- Ten of these join the rods of a robot's vacuum tool, so 3,000 a year.
- Each holds two 10 mm aluminium rods, or a rod and a cup's 10 mm stem, that cross at right angles, with their axes 17 mm apart.
- Setters move the rods for each new part: either rod must come loose on its own, with one hand key, while the other stays put.
- Worst place: two clamps share a 1.6 kg part that hangs 90 mm from the rod. An emergency stop at about 40 m/s² adds to its weight and, with the cups and outer rods, twists each clamp on its rod by 4 N m.
- Rods must not be dented by the clamping.
- Mass counts, as the tool moves at 2.4 m/s.
- Indoors, near warm moulds.

Each rod gets its own bore, slit and screw, so one can be loosened alone. A slit clamp grips round the rod and leaves no dents, as a set screw would.

The body is 16 mm square bar of 6061-T6, sawn to 48 mm. That leaves 3 mm of wall beside each reamed 10 mm bore and 7 mm between the two. A 2.5 mm slit runs from each bore to the nearer end, and an M4 screw crosses it 19 mm from the middle. The screw's hole is clear up to the slit and threaded beyond it.

If the screw presses the rod with 3 kN from two sides, friction of 0.15 gives 0.9 kN at a radius of 5 mm, or 4.5 N m against the 4 needed. That margin is small, so it needs a slip test.

With square bar, the outside needs no milling. That matters at 3,000 a year.

The model, in CadQuery:

```python
"""Cross clamp. The upper bore runs along x, the lower along y; a screw draws each one's slit shut."""

import cadquery as cq

M4_CLEAR = 4.5
LEAD_IN = 0.5
TOOL_ROD = 10
CLAMP_SIDE, CLAMP_L, CLAMP_BORES, CLAMP_SCREW_Z, CLAMP_SLIT = 16, 48, 17, 19, 2.5

half, end, bore = CLAMP_SIDE / 2, CLAMP_L / 2, CLAMP_BORES / 2

upper_slit = cq.Workplane("XY", origin=(0, 0, bore)).box(
    CLAMP_SIDE, CLAMP_SLIT, end - bore, centered=(True, True, False)
)
lower_slit = cq.Workplane("XY", origin=(0, 0, -end)).box(
    CLAMP_SLIT, CLAMP_SIDE, end - bore, centered=(True, True, False)
)

clamp = (
    cq.Workplane("XY")
    .box(CLAMP_SIDE, CLAMP_SIDE, CLAMP_L)
    # Fitting holes with their lead-in.
    .copyWorkplane(cq.Workplane("YZ", origin=(half, 0, bore)))
    .cskHole(TOOL_ROD, TOOL_ROD + 2 * LEAD_IN, 90)
    .copyWorkplane(cq.Workplane("XZ", origin=(0, -half, -bore)))
    .cskHole(TOOL_ROD, TOOL_ROD + 2 * LEAD_IN, 90)
    .cut(upper_slit)
    .cut(lower_slit)
    # Clearance holes for screws, as far as the slit.
    .copyWorkplane(cq.Workplane("XZ", origin=(0, -half, CLAMP_SCREW_Z)))
    .cboreHole(4, M4_CLEAR, half)
    .copyWorkplane(cq.Workplane("YZ", origin=(half, 0, -CLAMP_SCREW_Z)))
    .cboreHole(4, M4_CLEAR, half)
)

result = clamp
```
